- Outer cover of a powered right knee, on the side away from the leg.
- Datum: knee axis and the drive's output face; y up the thigh, z outward, mm.
- Chassis plate: 100 wide, from 42 below the axis to 264 above, outer face at z = 39.5. Screws come through it at (±42, 112) and (±36, 220).
- Belt pulleys on the axis and 177 above it end at z = 53.
- An inner cover follows this part's outline and meets it at z = 1.
- A thigh bar, 25 wide, enters at the top; its outer face is at z = 3.
- A lit button, 16 in diameter with a 20 bezel, sits at (0, 268).
- The hip's cover moves above: stay below y = 289.
- Knocks, hands, disinfectant.
- 50 a year.

The pulleys decide the depth: they end at 53 mm, and the inside of the face clears them by 1.5 mm. That has to hold when somebody leans on it. Taken as a strip 103 mm wide at the upper pulley, held at both shoulders, 2.5 mm of PA12 (1,700 MPa) would give 1.5 mm under a push of about 50 N, and then rub on a turning pulley. So the face is 6.5 mm thick over the pulleys, grown outward to z = 61. The shoulders, still 2.5 mm, carry so thick a face but hardly keep its edges from tilting. With edges free to tilt, the same gap would take about 380 N at full thickness; the face thins toward the shoulders, which leaves about 350 N. The 250 N push of IEC 60601-1 takes up 1.1 mm of the gap, and 0.4 mm is left for the print's tolerance and the give of the posts. The outline is about 138 mm wide and runs from 74 mm below the axis to 287.5 above, just inside the limit. Its shoulders are rounded, so there is no sharp edge to knock against.

The shape curves both ways and has bosses inside. Printing in PA12 gives that without a mould, and paint closes the surface for wiping.

Four posts reach down to the chassis and take self-tapping screws from behind, so no screw shows outside. Seven more bosses round the rim have short spigots that locate the inner cover. Each runs out into the wall, which stiffens the edge.

At the top a notch 27 mm wide lets the thigh bar in with 1 mm to spare, under a band raised by 2.5 mm. The button sits in a shallow hollow, where a passing sleeve is less likely to press it.

The part in build123d (millimetres):

```python
"""Right knee cover, drawn from the brief's datum and at the end turned to lie as it is printed."""

import math
from functools import cache
from typing import NamedTuple
from build123d import *

RIGHT = -1
HIP_Y = 192
KNEE_Y = 225
HIP_RANGE = (-25, 45)
KNEE_RANGE = (0, 75)
LINK = 10
KNEE_TONGUE = 6
CAP_Z = 0.5
CHASSIS_Z, CHASSIS = 31.5, 8
CHASSIS_TOP = CHASSIS_Z + CHASSIS
THIGH_BAR = (25, 18)
THIGH_BAR_Y = 219
HIP_TONGUE = 30
LAP_WIDTH = 40
THIGH_FACE = THIGH_BAR_Y - THIGH_BAR[1] / 2 - HIP_Y
BAR_FACE = THIGH_BAR_Y - THIGH_BAR[1] / 2 - KNEE_Y  # inner face of both bars, in the knee's frame
SHANK_BAR = (22, 16)
WALL, COVER_FACE = 2.5, 57
SHOULDER = [(0.8, 28), (2, 36), (4.5, 44), (9.5, 51), (17, 55.4)]  # inset from the outline, height
CROWN = [(17, 55.4), (32, 56.5), (50, COVER_FACE)]
KNEE_CROWN = [CROWN[0], (32, 59.3), (50, 61)]  # outside only: 6.5 thick over the pulleys, so that a push of 250 N doesn't press the face onto them
BOSS_D = 9
BOSS_INSET = 7
BOSS_SPIGOT = (5.6, 1.5)
PILOT_D = 2.4
LAMP_D = 16
LAMP_BEZEL = 20
SHIELD_BEVEL = 45
KNEE_COVER, KNEE_BROW = 359, (36, 2.5)
SLIT, FINGER_ROOM = (-KNEE_TONGUE - 0.8, 1), 26  # only the link's tongue passes the knee cover's wall, between these heights
COLLAR_R, COLLAR_ARC = 49.2, (186, 347)  # the hip's outer shell closes round the reducer inside the thigh's sweep
CURB_END = 219  # up to this angle the collar also covers the link's notch
NESTED = {"hip": Rot(90, 0, 0), "knee": Rot(63.5, 1, -17.5), "knee inner": Rot(62, 0, 0)}  # the knee's shells lean across the powder bed


class Unit(NamedTuple):
    """A kind of drive unit, as on the right leg."""

    lean: float  # of the line from the joint to its motor
    swing: tuple  # of the link, anticlockwise
    tongue: float  # width of the link where it leaves the cover
    bumper: float  # length of each bumper
    overtravel: float  # of the link into a bumper
    teeth: int  # of the motor's pulley
    chassis: list  # corners with their radii
    posts: list  # screws between chassis and outer shell
    driver: tuple  # x, y and angle of the board
    tip: tuple  # lower end of the cover
    tilt: float
    length: float
    half: tuple  # half widths at the lower and upper end, and the bulge between
    end: float  # length of each round end
    full: float  # 2 would be elliptic ends
    inner: list  # inset and height of the inner shell's sections, from its face to the parting
    bosses: list  # side and distance from the tip
    datums: tuple  # for each boss, the one whose round socket locates that piece of the inner shell
    lamp: tuple  # x, y and height of its seat


HIP = Unit(19, HIP_RANGE, HIP_TONGUE, 10, 5, 24, [(54, -42, 42), (29, 48, 100), (8, 141, 60), (0, 202, 9), (-50, 207, 60), (-116, 198, 9), (-110, 135, 60), (-82, 17, 12), (-42, 0, 6), (-42, -42, 34)],
           [(-108, 190), (-6, 192), (22, 46), (-54, 14)], (-67, 68, 103), (-3, -67), 13, 329, (70, 75, 0.5), 82, 2.4,
           [(3, -14), (1.4, -8), (0.5, -1), (0.15, 6), (0, 12)], [(1, 100), (1, 232), (1, 300), (-1, 300), (-1, 122), (-1, 52)], (5, 2, 2, 2, 5, 5), (-50, 216, 54.5))
KNEE = Unit(0, (-KNEE_RANGE[1], -KNEE_RANGE[0]), SHANK_BAR[0], 18, 3, 30, [(42, -42, 40), (50, 60, 20), (50, 217, 20), (27, 264, 8), (-27, 264, 8), (-50, 217, 20), (-50, 60, 20), (-42, -42, 40)],
            [(-42, 112), (42, 112), (-36, 220), (36, 220)], (0, 76, 0), (0, -74), 0, KNEE_COVER, (64, 68, 2.5), 73, 2.15,
            [(8, -21), (4, -16), (1.5, -9), (0.5, -4), (0, SLIT[1])], [(1, 28), (1, 135), (1, 244), (1, 339), (-1, 339), (-1, 244), (-1, 135)], (2,) * 7, (0, 268, 51))
UP = (0, 0, 1)
ON_FLOOR, HANGING = (Align.CENTER, Align.CENTER, Align.MIN), (Align.CENTER, Align.CENTER, Align.MAX)


def polar(r, angle):
    return r * math.cos(math.radians(angle)), r * math.sin(math.radians(angle))


def turned(x, y, angle):
    c, s = polar(1, angle)
    return x * c - y * s, x * s + y * c


def rounded(corners):
    """A polygon of (x, y) or (x, y, radius) corners."""
    face = Face(Wire.make_polygon([c[:2] for c in corners]))
    face = face if face.normal_at().Z > 0 else -face
    for x, y, *radius in corners:
        if radius:
            face = face.fillet_2d(radius[0], [face.vertices().sort_by_distance((x, y, 0))[0]])
    return face


def bore(d, depth):
    """A flat-bottomed hole, down from each place."""
    Cylinder(d / 2, depth, align=HANGING, mode=Mode.SUBTRACT)


def sector(inner, outer, start, end):
    with BuildSketch() as sketch:
        with BuildLine():
            arcs = [CenterArc((0, 0), r, start, end - start) for r in (inner, outer)]
            for k in (0, 1):
                Line(arcs[0] @ k, arcs[1] @ k)
        make_face()
    return sketch.sketch.face()


def cover_point(unit, across, along):
    x, y = turned(across, along, unit.tilt)
    return unit.tip[0] + x, unit.tip[1] + y


def cover_side(unit, inset):
    """One side of a cover's outline from tip to tip, as (across, along): two superelliptic ends and a bulging flank."""
    low, top, bulge = unit.half
    quarter = []
    for k in range(7):
        c, s = polar(1, 15 * k)
        reach = (abs(c) ** unit.full + s**unit.full) ** (-1 / unit.full)
        quarter.append((reach * s, reach * c))
    flank = unit.length - 2 * unit.end
    return ([((low - inset) * a, unit.end - (unit.end - inset) * b) for a, b in quarter]
            + [(low + (top - low) * f + 4 * f * (1 - f) * bulge - inset, unit.end + f * flank) for f in (k / 8 for k in range(1, 8))]
            + [((top - inset) * a, unit.length - unit.end + (unit.end - inset) * b) for a, b in reversed(quarter)])


def cover_section(unit, inset, z):
    side = cover_side(unit, inset)
    points = [Vector(*cover_point(unit, a, b), z) for a, b in side + [(-a, b) for a, b in side[-2:0:-1]]]
    steps = len(points)
    ways = [(points[(k + 1) % steps] - points[k - 1]) / 2 for k in range(steps)]
    halves = [range(0, steps // 2 + 1), range(steps // 2, steps + 1)]
    return Wire([Edge.make_spline([points[k % steps] for k in half], [ways[half[0]], ways[half[-1] % steps]], parameters=list(half), scale=False) for half in halves])


def cover_loft(unit, rows):
    return Solid.make_loft([cover_section(unit, inset, z) for inset, z in rows])


def cover_bosses(unit):
    """The screws round the rim."""
    side, places = cover_side(unit, BOSS_INSET), []
    for hand, along in unit.bosses:
        (a0, b0), (a1, b1) = next((p, q) for p, q in zip(side, side[1:]) if p[1] <= along <= q[1])
        places.append(cover_point(unit, hand * (a0 + (a1 - a0) * (along - b0) / (b1 - b0)), along))
    return places


def rim_bosses(unit, bottom):
    """Each boss runs out square into the wall."""
    rim, bosses = cover_section(unit, 0, 0), []
    for centre in map(Vector, cover_bosses(unit)):
        edge = rim.closest_points(centre)[0]
        outline = Plane((centre + edge) / 2, x_dir=edge - centre, z_dir=UP) * SlotCenterToCenter((edge - centre).length, BOSS_D + 1, mode=Mode.PRIVATE).face()
        bosses.append(Solid.extrude(Pos(0, 0, bottom) * outline, (0, 0, 2 * COVER_FACE)))
    return bosses


def hip_shield(grown):
    """The shield-shaped recess round the hip's lamp, with bevelled walls, open toward the front corner."""
    x, y, floor = HIP.lamp
    outline = rounded([(-9 - grown, -12 - grown, 9), (9 + grown, -12 - grown, 9), (30 + grown, 42), (-30 - grown, 42)])
    return Solid.extrude_taper(Location((x, y, floor - grown), -22) * outline, (0, 0, 10), -SHIELD_BEVEL)


def thigh_recess(grown, collar, bottom, top):
    """The hollow under the hip that the thigh swings in. Its rear wall stays a finger's room behind the spacer; in front it runs out into the cover's outline."""
    rear, back, front = -LAP_WIDTH / 2 - FINGER_ROOM - grown, HIP.swing[0], COLLAR_ARC[1] + 2 * grown
    with BuildSketch() as recess:
        add(rounded([(0, 0), turned(rear + 16, grown / 2 - 20, back), turned(rear, grown / 2 - 38, back), turned(rear - 10 * grown, -130, back), (130, -130),
                     turned(COLLAR_R + 11, 20, front), polar(COLLAR_R + 1, front)]))
        Circle(collar, mode=Mode.SUBTRACT)
    return Solid.extrude(Pos(0, 0, bottom) * recess.face(), (0, 0, top - bottom))


def hip_collar():
    """Reaches past the parting to the link, whose round rim closes the slit; its curb goes on to the link's far side."""
    with BuildPart() as collar:
        for end, bottom in ((COLLAR_ARC[1] - 2, CAP_Z), (CURB_END, -LINK)):
            outline = sector(COLLAR_R - WALL, COLLAR_R, COLLAR_ARC[0], end)
            extrude(Pos(0, 0, bottom) * outline, HIP.inner[-1][1] - bottom, UP)
    return collar.part


def knee_scoop(lower):
    """The hollow round the knee's lamp: a cylinder that dips toward the cover's top."""
    radius, dip, start = 110, 14, KNEE.lamp[1] - 16
    return Pos(0, start, COVER_FACE - lower) * Rot(-dip, 0, 0) * Pos(0, 0, radius) * Rot(90, 0, 0) * Solid.make_cylinder(radius + lower / 4, 90, Plane.XY.offset(-60))


def knee_brow(rows):
    """The raised band over the top of the knee's cover, where the thigh bar enters."""
    (half, rise), top = KNEE_BROW, KNEE.tip[1] + KNEE.length
    with BuildPart() as brow:
        with BuildSketch(Plane.XY.offset(-COVER_FACE)):
            add(rounded([(-half - 8, top - 28), (half + 8, top - 28), (half - 8, top + 6), (8 - half, top + 6)]))
        extrude(amount=2 * COVER_FACE)
        add(cover_loft(KNEE, [(d - rise, z) for d, z in rows]), mode=Mode.INTERSECT)
    return brow.part


@cache
def make_outer_shell(name):
    unit = {"hip": HIP, "knee": KNEE}[name]
    parting = unit.inner[-1][1]
    x, y, floor = unit.lamp
    lean = [0, 0.15, 0.4, 0.7, 0.95]  # how far the wall's thickness lies along z at each row of the shoulder
    inside = [(d + WALL * math.sqrt(1 - f * f), z - WALL * f) for (d, z), f in zip(SHOULDER, lean)]
    flank = [(0, parting), (0.25, (parting + SHOULDER[0][1]) / 2), *SHOULDER]
    bosses, collar, brow = rim_bosses(unit, parting - 2), hip_collar(), knee_brow(flank)
    recess, lining = thigh_recess(0, COLLAR_R, parting - 1, THIGH_FACE + THIGH_BAR[1] + 1.5), thigh_recess(WALL, COLLAR_R - WALL, parting - 2, COVER_FACE)
    with BuildPart() as room:
        add(cover_loft(unit, [(WALL, parting - 1), (WALL + 0.25, (parting + SHOULDER[0][1]) / 2), *inside]))
        add(cover_loft(unit, [inside[-1], *[(d, z - WALL) for d, z in CROWN[1:]]]))
        add(knee_scoop(WALL) if unit is KNEE else [hip_shield(WALL), lining], mode=Mode.SUBTRACT)
        add(bosses, mode=Mode.SUBTRACT)
        with Locations(*[(*p, CHASSIS_TOP) for p in unit.posts]):
            Cylinder(BOSS_D / 2, COVER_FACE, align=ON_FLOOR, mode=Mode.SUBTRACT)
        with Locations((x, y, floor - 2 * WALL)):
            Cylinder(LAMP_BEZEL / 2 + 3, COVER_FACE, align=ON_FLOOR, mode=Mode.SUBTRACT)
    with BuildPart() as shell:
        add(cover_loft(unit, flank))
        if unit is KNEE:
            add(brow)
        add(cover_loft(unit, KNEE_CROWN if unit is KNEE else CROWN))
        add(knee_scoop(0) if unit is KNEE else hip_shield(0), mode=Mode.SUBTRACT)
        add(room.part, mode=Mode.SUBTRACT)
        if unit is HIP:
            add(recess, mode=Mode.SUBTRACT)
            add(collar)
        else:
            with Locations((0, unit.tip[1] + unit.length, BAR_FACE + THIGH_BAR[1] + 1)):
                Box(THIGH_BAR[0] + 2, 30, THIGH_BAR[1], align=HANGING, mode=Mode.SUBTRACT)
        with Locations((x, y, floor)):
            Cylinder(LAMP_BEZEL / 2 + 0.4, 8, align=ON_FLOOR, mode=Mode.SUBTRACT)
            bore(LAMP_D + 0.3, 3 * WALL)
        with Locations(*[(*p, parting) for p in cover_bosses(unit)]):
            Cylinder(BOSS_SPIGOT[0] / 2, BOSS_SPIGOT[1], align=HANGING)
        with Locations(*[(*p, parting - BOSS_SPIGOT[1]) for p in cover_bosses(unit)], *[(*p, CHASSIS_TOP) for p in unit.posts]):
            Cylinder(PILOT_D / 2, 11, align=ON_FLOOR, mode=Mode.SUBTRACT)
    return shell.part


shell = make_outer_shell("knee")
name = "knee"
side = RIGHT

shape = shell if side == RIGHT else shell.mirror(Plane.YZ)
with BuildPart() as cover:
    add(NESTED[name] * shape)

result = cover.part
```
